It is the back half of a scale's display case, and holds battery and mains inlet. Datum: centre of the seam; y up, z back, in mm. "Leaning" axes are turned 42 degrees about x, so that z leans toward the top.
- Front shell: 250 x 136, corner radius 11; 3.5 mm screws at (±114, ±59).
- Battery: 101 x 70 x 47, 0.72 kg, centred on leaning (0, -23), from z 15. It may vent gas. Its cover fits a 108 x 72.2 opening at leaning z 63.5, and takes a 2.9 mm countersunk screw through each side of the case at leaning y -3, z 58.5.
- Mount: a tongue 86 wide, 2.7 thick and 40 long slides in along leaning z, under a face at leaning y -69.5. Two 2.9 mm screws then go in along leaning z at (±5.5, -73.2), through a 3 mm wall of the mount whose front is at z 59.5.
- Openings: inlet 27.5 x 20 in a 2 mm panel at (-77, 43, 33); switch 13 x 19.4 at leaning (-99.5, -37, 52); socket 16.2, flats 15.2, at (75, 17, 48).
- Mains parts, left of x -59, must be walled off. Five leads cross: two in the front shell's wall, and three in this one's, 1.4, 1.4 and 1.8 mm thick.
- 20,000 a year.

With mains inside, I choose flame-retardant ABS, moulded with 2.5 mm walls and 1 degree of draft. The back is built up in steps, each just deep enough for what lies behind it, since one deep box would be mostly air.

The battery lies on a shelf and two ribs, between end stops that keep it off its terminals. Sixteen slots, 1.6 mm wide, let its gas out.

A partition at x -59.3, which thins to 1.3 mm at its edge, shuts off the mains end. The three leads snap into keyholes in its edge, with throats 0.3 mm narrower than the lead, so they stay out of the seam while the case is closed.

Underneath, two rails with 3 mm grooves take the tongue. Two sprung fingers with 1 mm bumps hold the case there until two screws go in. The case screws sit in wells, and a lip locates the front shell. The panel is thinned to 2 mm at the inlet so that its catches snap.

CAD program (FreeCAD, mm):

```python
"""Rear shell."""

import math
import FreeCAD as App
import Part
from FreeCAD import Vector

PLATE_L = 50
PLATE_TOP = 41.5
LOCK_X = 5.5
LOCK_Z = 37.8
LOCK_Y = -15
LOCK_DEPTH = 7.5
CASE_W, CASE_H, CASE_R, WALL, DRAFT, EDGE_R = 250, 136, 11, 2.5, 1, 1.5
FLANGE_T = 3
CASE_SCREW_X = 114
CASE_SCREW_Y = 59
CASE_BOSS_Z = -3.5
WEDGE, BACK, UNDERSIDE, TOP_ANGLE, TOP = 42, 63.5, 69.5, 81, 60.8
LIP = (CASE_W - 2 * WALL - 0.4, CASE_H - 2 * WALL - 0.4, CASE_R - WALL)
DECK_W, DECK_H, DECK_CHAMFER, DECK_Z = 232, 120, 15, 25
INLET_AT, INLET_CUT, INLET_PANEL = (-77, 43, 33), (27.5, 20), 2  # IEC 60320 C14
SWITCH_AT, SWITCH_CUT = (-99.5, -37, 52), (13, 19.4)  # rocker 21 x 15
SOCKET_AT, SOCKET_HOLE, SOCKET_FLATS = (75, 17, 48), 16.2, 15  # round connector GX16, keyed by its flats
HUMP_X, CENTRE_X, BASE_X, BASE_Y, LEDGE_Y, SHOULDER_Y = -112, 61, 88.5, -48, 5, 30.5
RAIL_XS, RAIL_H, GROOVE_X, GROOVE_H, SKID_XS, SKID_H = (37, 49), 5.5, 45.5, 3, (74.5, 85.5), 5
COVER_Y = -23
HATCH_W = 108
HATCH_H = 72.2
COVER_SCREW = (20, -5)
COVER_HOLE = 3.2
COVER_SINK = 5.7
BATTERY_L = 101
BATTERY_W = 70
SHELF_Z = 15
SHELF_W = 108
SHELF_Y = 2.5
REST_X = 18
PARTITION_X = -59.3
LIP_Z = -2.5
LEAD_D, MAINS_LEAD_D, KEEPER_DEPTH = 1.4, 1.8, 3  # each lead that crosses it snaps into a keyhole in the wall of the shell that it starts in
REAR_KEEPERS = [(-39, LEAD_D), (-35, LEAD_D), (50, MAINS_LEAD_D)]
DETENT_XS, DETENT_YS, DETENT_H = (26, 35), (-37.5, -20), 1  # two sprung fingers keep the indicator on its plate until it is screwed
HINGE_BACK = 44.5
VENT_Y, VENT_W, VENT_L, VENT_PITCH, VENTS = -52.5, 1.6, 6, 5, 16  # for the buzzer and the battery's gas
PILOT = 2.3

ORIGIN, X_AXIS, Y_AXIS = Vector(0, 0, 0), Vector(1, 0, 0), Vector(0, 1, 0)


def slope(degrees):
    return math.tan(math.radians(degrees))


def grid(at, spacing):
    return [(at[0] + i * spacing[0] / 2, at[1] + j * spacing[1] / 2) for i in (-1, 1) for j in (-1, 1)]


def desk(body):
    """Turns a body about x by the wedge's angle, so that its z leans toward the top."""
    return body.rotated(ORIGIN, X_AXIS, -WEDGE)


def desk_point(y, z):
    """Turns a point at x = 0 in the same way."""
    return App.Rotation(X_AXIS, -WEDGE).multVec(Vector(0, y, z))


def polygon(points):
    """A flat face with these corners."""
    return Part.Face(Part.makePolygon(points + points[:1]))


def fuse_all(bodies):
    return bodies[0].multiFuse(bodies[1:]).removeSplitter()


def posts(points, z, d, h, draft):
    """Round bosses or core pins of diameter d at level z, which taper over the height h (downward if negative)."""
    r = d / 2 - abs(h) * slope(draft)
    axis = Vector(0, 0, 1 if h > 0 else -1)
    bodies = []
    for x, y in points:
        if draft:
            bodies.append(Part.makeCone(d / 2, r, abs(h), Vector(x, y, z), axis))
        else:
            bodies.append(Part.makeCylinder(d / 2, abs(h), Vector(x, y, z), axis))
    return Part.makeCompound(bodies)


def holes(points, z, d, depth):
    """Plain holes from level z downward (upward if the depth is negative)."""
    return posts(points, z, d, -depth, 0)


def rounded(centres, r, z, h, draft=0, edge=0):
    """A body with round corners of radius r about the centres (anticlockwise), drawn over the height h, with its far edge rounded."""
    far = r - abs(h) * slope(draft)
    rise = Vector(0, 0, h)
    centres = [Vector(x, y, z) for x, y in centres]
    pieces = [polygon(centres).extrude(rise)]
    for i, centre in enumerate(centres):
        side = centres[(i + 1) % len(centres)] - centre
        turn = math.degrees(side.getAngle(centre - centres[i - 1]))
        out = Vector(side.y, -side.x, 0)
        out.normalize()
        profile = polygon([centre, centre + out * r, centre + out * far + rise, centre + rise])
        pieces.append(profile.extrude(side))
        pieces.append(profile.revolve(centre, Vector(0, 0, -1), turn))
    body = fuse_all(pieces)
    if edge:
        end = max(body.Faces, key=lambda f: f.CenterOfMass.z * h)
        body = body.makeFillet(edge, end.Edges)
    return body


def slab(w, l, r, z, h, draft=0, edge=0, at=(0, 0)):
    """A rounded rectangle at level z, drawn over the height h, with its far edge rounded."""
    x, y = w / 2 - r, l / 2 - r
    if r:
        body = rounded([(-x, -y), (x, -y), (x, y), (-x, y)], r, z, h, draft, edge)
        return body.translated(Vector(at[0], at[1], 0))
    d = abs(h) * slope(draft)
    body = Part.makeWedge(-x, 0, -y, d - y, d - x, x, abs(h), y, y - d, x - d)
    return body.rotated(ORIGIN, X_AXIS, 90 if h > 0 else -90).translated(Vector(at[0], at[1], z))


def beyond(angle, distance):
    """All the space on the outer side of a plane whose normal leans from the back toward the top by the angle."""
    return Part.makeBox(600, 600, 400, Vector(-300, -300, distance)).rotated(ORIGIN, X_AXIS, -angle)


def block(xs, ys, cuts, inset=0, edge=0, z=-5):
    """A step of the rear shell: a rectangle at the seam, drawn back with draft, and cut off by planes (angle, distance)."""
    grow = -2 * (z * slope(DRAFT) + inset)
    step = slab(xs[1] - xs[0] + grow, ys[1] - ys[0] + grow, 0, z, 100 - z, DRAFT, at=(sum(xs) / 2, sum(ys) / 2))
    for angle, distance in cuts:
        step = step.cut(beyond(angle, distance - inset))
    if edge:
        step = step.makeFillet(edge, [e for e in step.Edges if e.CenterOfMass.z > z + 1])
    return step


ROOF, BACK_CUT, BASE_CUT = (TOP_ANGLE, TOP), (WEDGE, BACK), (WEDGE - 90, UNDERSIDE)
STEPS = [((-95.5, -50), (15, DECK_H / 2), [(0, INLET_AT[2]), ROOF]),  # round the inlet
         ((-CENTRE_X, CENTRE_X), (-10, DECK_H / 2), [BACK_CUT, ROOF, BASE_CUT]),  # round the battery
         ((-BASE_X, BASE_X), (BASE_Y, LEDGE_Y), [BACK_CUT, BASE_CUT]),  # the wedge that it stands on
         ((HUMP_X, -50), (19, SHOULDER_Y), [(WEDGE, SWITCH_AT[2] + 4)]),
         ((-BASE_X, -50), (-8, SHOULDER_Y), [(WEDGE, SWITCH_AT[2] + 4)]),
         ((HUMP_X, -50), (-16, 26), [(WEDGE, SWITCH_AT[2]), (0, 73)]),  # round the switch
         ((50, BASE_X), (-8, SHOULDER_Y), [(0, SOCKET_AT[2])]),  # round the socket
         *[(sorted(i * x for x in SKID_XS), (BASE_Y - SKID_H, -8), [(WEDGE, BACK - 0.5), (WEDGE - 90, UNDERSIDE + SKID_H)]) for i in (-1, 1)]]


def rear_form(inset):
    w, l = DECK_W + 0.5 - 2 * inset, DECK_H + 0.5 - 2 * inset
    chamfer, r = DECK_CHAMFER - 0.6 * inset, 7 - inset
    # the centres of the round corners, two at each chamfer
    x, y = w / 2 - r, l / 2 - r
    reach = (w + l) / 2 - chamfer - r * math.sqrt(2)
    x2, y2 = reach - y, reach - x
    centres = [(x, -y2), (x, y2), (x2, y), (-x2, y), (-x, y2), (-x, -y2), (-x2, -y), (x2, -y)]
    deck = rounded(centres, r, -5, DECK_Z + 5 - inset, DRAFT, EDGE_R + 1 - 0.8 * inset)
    form = [deck.cut(beyond(TOP_ANGLE, TOP - inset))]
    for step in STEPS:
        form.append(block(*step, inset, 0 if inset else EDGE_R))
    return fuse_all(form)


def hatch_steel():
    """What the cavity reaches through the hatch, down to the battery's shelf."""
    top = COVER_Y + HATCH_H / 2
    stop_x = BATTERY_L / 2 + 0.7 + 10
    end_stops = (  # they keep the battery off its tabs
        slab(20, 140, 0, 0, 90, 1, at=(-stop_x, 0))
        .fuse(slab(20, 140, 0, 0, 90, 1, at=(stop_x, 0)))
        .cut(beyond(WEDGE, SHELF_Z + 15))
    )
    return (
        slab(HATCH_W + 5.2, 70, 0, 90, -90, 2, at=(0, SHELF_Y - 4 + 35))
        .common(beyond(WEDGE, SHELF_Z))
        .cut(beyond(WEDGE + 90, top))
        .cut(end_stops)
    )


def rail_steel(side):
    """What the core reaches through the underside, to form a rail's groove."""
    outside = (
        Part.makeBox(600, 600, 400, Vector(-300, -300, 0))
        .rotated(ORIGIN, Y_AXIS, side * 93)
        .translated(Vector(side * (RAIL_XS[0] - 4), 0, 0))
    )
    return block(sorted((0, side * GROOVE_X)), (BASE_Y + 4, -7), [(WEDGE - 90, UNDERSIDE + GROOVE_H)]).common(outside)


def detent_slots():
    """With the rails' grooves, they cut the two fingers free."""
    slots = [((DETENT_XS[0] - 2.2, DETENT_XS[0] + 2.2), (DETENT_YS[0] - 2.2, DETENT_YS[1])), ((DETENT_XS[0] - 2.2, GROOVE_X - 2), (DETENT_YS[0] - 2.2, DETENT_YS[0] + 2.2))]
    return [block(sorted(side * x for x in xs), ys, [BASE_CUT]) for xs, ys in slots for side in (-1, 1)]


def detents():
    """A bump on each finger: the plate's front wall runs up its ramp and drops off its steep end."""
    z, y = HINGE_BACK - PLATE_L / 2 + 3.2, -UNDERSIDE
    profile = [(y, z), (y - DETENT_H, z + 1.2), (y - DETENT_H, z + 2), (y, z + 6), (y + 1, z + 3)]
    bump = polygon([Vector(DETENT_XS[0] + 2.5, v, w) for v, w in profile]).extrude(Vector(5, 0, 0))
    return desk(Part.makeCompound([bump, bump.mirror(ORIGIN, X_AXIS)]))


COVER_SCREW_AT = desk_point(COVER_Y + COVER_SCREW[0], BACK + COVER_SCREW[1])
SIDE_X = CENTRE_X - COVER_SCREW_AT.z * slope(DRAFT)
CASE_SCREWS = grid((0, 0), (2 * CASE_SCREW_X, 2 * CASE_SCREW_Y))


def hatch():
    """The opening, and a notch in each side of it for the cover's bosses."""
    y = COVER_SCREW_AT.y
    return [desk(slab(HATCH_W, HATCH_H, 0, BACK, -WALL - 1, at=(0, COVER_Y))), block((-CENTRE_X, CENTRE_X), (y - 5, y + 13), [(WEDGE, BACK + WALL)], WALL, z=36)]


def barrel(d, flats, h):
    return posts([(0, 0)], 0, d, h, 0).common(slab(flats, d + 1, 0, 0, h))


def screw_wells():
    return posts(CASE_SCREWS, FLANGE_T, 8.5, CASE_BOSS_Z + WALL - FLANGE_T, 3)


def keepers(leads, edge, side):
    """Keyholes in a partition's edge, above it (1) or below (-1): a flared mouth, a throat 0.3 under the lead's size, and a round seat."""
    seat = edge + side * KEEPER_DEPTH
    x = PARTITION_X - 2
    keyholes = []
    for y, d in leads:
        mouth, root = d / 2 + 0.4, d / 2 - 0.25
        throat = [Vector(x, y - mouth, edge), Vector(x, y + mouth, edge), Vector(x, y + root, seat), Vector(x, y - root, seat)]
        keyholes.append(polygon(throat).extrude(Vector(4, 0, 0)))
        keyholes.append(Part.makeCylinder(d / 2 + 0.05, 4, Vector(x, y, seat), X_AXIS))
    return keyholes


def vents():
    r = VENT_W / 2
    s = VENT_L / 2 - r
    outline = Part.Wire([
        Part.LineSegment(Vector(r, -s, 0), Vector(r, s, 0)).toShape(),
        Part.Arc(Vector(r, s, 0), Vector(0, s + r, 0), Vector(-r, s, 0)).toShape(),
        Part.LineSegment(Vector(-r, s, 0), Vector(-r, -s, 0)).toShape(),
        Part.Arc(Vector(-r, -s, 0), Vector(0, -s - r, 0), Vector(r, -s, 0)).toShape(),
    ])
    slot = Part.Face(outline).extrude(Vector(0, 0, -WALL))
    return [slot.translated(Vector((i - (VENTS - 1) / 2) * VENT_PITCH, VENT_Y, DECK_Z)) for i in range(VENTS)]


def rear_moulding():
    top = COVER_Y + HATCH_H / 2
    shelf = (  # holds the battery's upper front edge
        slab(SHELF_W, 70, 0, 60, -70, 1, at=(0, SHELF_Y + 35))
        .common(beyond(WEDGE, SHELF_Z - WALL))
        .cut(beyond(WEDGE + 90, top + WALL))
    )
    ribs = Part.makeCompound([slab(2.2, 44, 0, 40, -36, 0.6, at=(x, 40)) for x in (-32, 0, 32)])
    ribs = ribs.common(beyond(WEDGE + 90, top + 1))
    # the battery lies on these, with its lower front edge against their heels
    heel, mouth = (desk_point(COVER_Y - BATTERY_W / 2, z) for z in (SHELF_Z, BACK))
    profile = [(BASE_Y, heel.z - 8), (heel.y - 0.2, heel.z - 8), (heel.y, heel.z), (mouth.y, mouth.z), (mouth.y, 95), (BASE_Y, 95)]
    rest_profile = polygon([Vector(-2 * REST_X, y, z) for y, z in profile]).extrude(Vector(4 * REST_X, 0, 0))
    rests = Part.makeCompound([slab(2.4, 60, 0, 95, -55, 0.5, at=(x, -25)) for x in (-REST_X, REST_X)])
    rests = rests.common(rest_profile)
    partition = slab(3, CASE_H, 0, 95, -100, 0.5, at=(PARTITION_X, 0)).cut(keepers(REAR_KEEPERS, LIP_Z, 1))
    room = (
        rear_form(WALL)
        .fuse(slab(LIP[0] - 3, LIP[1] - 3, LIP[2] - 1.5, LIP_Z, -LIP_Z, 3))
        .removeSplitter()
        .cut(shelf)
        .cut(ribs)
        .cut(rests)
        .cut(partition)
    )

    shell = (
        rear_form(0)
        .common(beyond(0, 0))
        .fuse(slab(CASE_W, CASE_H, CASE_R, 0, FLANGE_T, 3, 1))
        .fuse(slab(*LIP, 0, LIP_Z, 5))
        .removeSplitter()
    )
    rails = [block(sorted(side * x for x in RAIL_XS), (BASE_Y, -8), [BACK_CUT, (WEDGE - 90, UNDERSIDE + RAIL_H)], z=30) for side in (-1, 1)]
    lugs = [block((x - 4.2, x + 4.2), (-24, -8), [(WEDGE, HINGE_BACK - LOCK_Y), (WEDGE - 90, UNDERSIDE + 7)], z=60) for x in (-LOCK_X, LOCK_X)]
    shell = fuse_all([shell, *rails, *lugs, detents()])
    shell = shell.cut(room).fuse(posts(CASE_SCREWS, 0, 11.5, CASE_BOSS_Z, 3)).removeSplitter()

    openings = [rail_steel(-1), rail_steel(1), *detent_slots(), hatch_steel(), *hatch(), screw_wells(), holes(CASE_SCREWS, 0, 3.9, -CASE_BOSS_Z),
                desk(slab(*SWITCH_CUT, 0, SWITCH_AT[2], -WALL, at=SWITCH_AT[:2])), slab(*INLET_CUT, 1.5, INLET_AT[2], -WALL, at=INLET_AT[:2]),
                slab(INLET_CUT[0] + 3, 10, 0, INLET_AT[2] - INLET_PANEL, -1, at=INLET_AT[:2]), barrel(SOCKET_HOLE, SOCKET_FLATS + 0.2, -WALL).translated(Vector(*SOCKET_AT))]
    return shell.cut(openings).cut(vents())


LOCK_AT = [(x, LOCK_Z - PLATE_TOP - UNDERSIDE) for x in (-LOCK_X, LOCK_X)]


def cover_screw_holes():
    """Countersunk holes through both sides, open outward past the drafted face."""
    hole, sink, depth = COVER_HOLE / 2, COVER_SINK / 2, WALL + 0.2
    at = Vector(SIDE_X, COVER_SCREW_AT.y, COVER_SCREW_AT.z)
    profile = [(1, 0), (1, sink), (0, sink), (hole - sink, hole), (-depth, hole), (-depth, 0)]
    body = polygon([at + Vector(x, y, 0) for x, y in profile]).revolve(at, X_AXIS, 360)
    return [body, body.mirror(ORIGIN, X_AXIS)]


result = (
    rear_moulding()
    .cut(desk(holes(LOCK_AT, HINGE_BACK - LOCK_Y, PILOT, LOCK_DEPTH)))
    .cut(cover_screw_holes())
    .removeSplitter()
)
Part.show(result)
```
